- Four of these carry a small quadcopter's flight controller and keep rotor vibration from its gyroscope. The rotors turn at 315 Hz and more in hover.
- The controller weighs 3 g with its sockets and has no mounting holes. Solder pins stand 1.5 mm out of its underside.
- Below it is a flat ABS floor. From the frame's centre, x left and y aft, the pads go at (0, -11.6), (0, 13.6) and (±7.5, -0.2) mm. The two side places are on a strip only 4.4 mm wide.
- Hard stops under the controller's corners stand 1.6 mm above the floor. The controller should not strike them in a 50 g landing.
- Dry use; 200 pads a year.

The mount has to be soft enough to isolate at 315 Hz, yet stay off the stops at 50 g. Foam tape with adhesive on both faces does both and needs no holes in the board. It is laser cut into squares.

I make them 3.5 x 3.5, which fits the 4.4 strip, with corners of 0.5 radius, and 2 thick. Four have 48 mm² together. With foam of about 0.16 MPa they give 0.16 x 48 / 2 = 3.8 N/mm, and 3 g on that swings at 180 Hz. Isolation starts at 1.4 times that, about 255 Hz.

A 50 g landing puts 1.5 N on them and squashes them by 0.39 mm. The stops are 0.4 away, so it just clears under a steady load. A sharp knock may reach them, and even then the pins stay off the floor. The margin is thin, so the stiffness of the tape has to be measured before it is bought in quantity.

CAD program (build123d, mm):

```python
"""Controller pad."""

from build123d import *

MOUNT_W, MOUNT_T, MOUNT_R = 3.5, 2, 0.5

with BuildPart() as mount:
    with BuildSketch():
        RectangleRounded(MOUNT_W, MOUNT_W, MOUNT_R)
    extrude(amount=MOUNT_T)

result = mount.part
```
